This part closes the top of a refrigerator's foamed cabinet and carries the machinery. Positions are x from the cabinet's centre and y from its front face, in mm. The deck fits between side walls at x ±344.4 and a back at y 773.8, and is welded to them. A 16 kg condensing unit bolts through it with four M8 screws, 290 x 370 apart about (-60, 365), into tapped bars below. The door's top hinge takes three M6 screws at x 326, y 34, 62 and 90. Two 60 mm sleeves pass at (240, 622) and (150, 450), and heater leads at (0, 35) in a 20 mm grommet. M4 rivet nuts (6 mm body) go at (-250, 72), (0, 72), (250, 72), (163, 135) and (300, 690), M4 earth studs at (60, 28) and (60, 46), and 2.2 mm tapping screws at (152, 28) and (168, 28). Liquid foam is poured underneath. Yearly need: 3,000.

Nobody sees or touches this sheet in use, so galvanised DX51D does, 1 mm thick. The bolts clamp it against the tapped bars, so the sheet itself needs no thread for the heavy loads.

It is a shallow tray upside down. Flanges 20 mm deep turn down at both sides and the back as laps for spot welds, which leaves the top flat for the unit and the hinge. The front edge stays plain.

One laser program cuts the outline and every hole, so the hinge, unit and pipes keep their positions to each other. Bolt holes have play: 9 mm for M8 and 6.6 for M6. The sleeve holes are 60.4 mm, only 0.4 over the sleeves, to hold back the foam. The rivet nuts get 6 mm holes, the pressed-in studs 4 mm and the tapping screws 1.7 mm.

The part in CadQuery (millimetres):

```python
"""Roof deck."""

import cadquery as cq

W = 690
D = 775
X = W / 2
SKIN = 0.6
SHEET = 1
LAP = 20
BACK_Y = D - SKIN
NUT_HOLE = 6
SLEEVE_D = 60
HEATER_Y = 35
HINGE_X = 326
HINGE_YS = (34, 62, 90)
HINGE_HOLE = 6.6
COVER_SCREWS = ((-250, 72), (0, 72), (250, 72))
GROMMET_X = 150
CORD_X = 312
STRIP_AT = (160, 28)
GROMMET_HOLE = 20
DECK_STUDS = ((60, 46), (60, 28))
CLIP_EAR = 8
HARNESS_D, HARNESS_Y, CORD_D, CORD_Y = 10, 135, 8, 690
DECK_SCREWS = [*COVER_SCREWS, (GROMMET_X + HARNESS_D / 2 + CLIP_EAR, HARNESS_Y), (CORD_X - CORD_D / 2 - CLIP_EAR, CORD_Y)]
SOCKET = 8
TUBE_PITCH = 32
COIL_Y = 622
HAIRPIN_X = 216
LINK_LEG = 16
RISER_X = HAIRPIN_X - SOCKET + LINK_LEG + TUBE_PITCH / 2
UNIT_HOLES = (290, 370)
UNIT_X, UNIT_Y = -60, 365  # left of the middle, to balance the open door
SLEEVES = ((RISER_X, COIL_Y), (GROMMET_X, 450))


def shell_pan():
    """Deck sheet with its side and back laps folded down."""
    x, y = X - SKIN, BACK_Y - SKIN
    front = SKIN + 1
    corner = cq.Workplane("XY", origin=(0, front, -LAP))
    centered = (True, False, False)

    # deck with the two side laps
    length = y - 2 * SHEET - front
    sides = corner.box(2 * x, length, LAP, centered=centered).edges("|Y and >Z").fillet(2 * SHEET)
    inside = corner.box(2 * (x - SHEET), length, LAP - SHEET, centered=centered).edges("|Y and >Z").fillet(SHEET)
    sides = sides.cut(inside)

    # deck with the back lap
    width = 2 * (x - 2 * SHEET)
    back = corner.box(width, y - front, LAP, centered=centered).edges(">Z and >Y").fillet(2 * SHEET)
    inside = corner.box(width, y - SHEET - front, LAP - SHEET, centered=centered).edges(">Z and >Y").fillet(SHEET)
    back = back.cut(inside)

    return (
        sides.union(back)
        .copyWorkplane(cq.Workplane("XY"))
        .pushPoints([(HINGE_X, y) for y in HINGE_YS])
        .hole(HINGE_HOLE, 5)
    )


deck = (
    shell_pan()
    .copyWorkplane(cq.Workplane("XY"))
    .pushPoints(SLEEVES)
    .hole(SLEEVE_D + 0.4, 5)
    .pushPoints(DECK_SCREWS)
    .hole(NUT_HOLE, 5)
    .pushPoints([(0, HEATER_Y)])
    .hole(GROMMET_HOLE, 5)
    .pushPoints([(STRIP_AT[0] + dx, STRIP_AT[1]) for dx in (-8, 8)])
    .hole(1.7, 5)
    .pushPoints(DECK_STUDS)
    .hole(4, 5)
    .copyWorkplane(cq.Workplane("XY", origin=(UNIT_X, UNIT_Y, 0)))
    .rarray(*UNIT_HOLES, 2, 2)
    .hole(9, 5)
)

result = deck
```
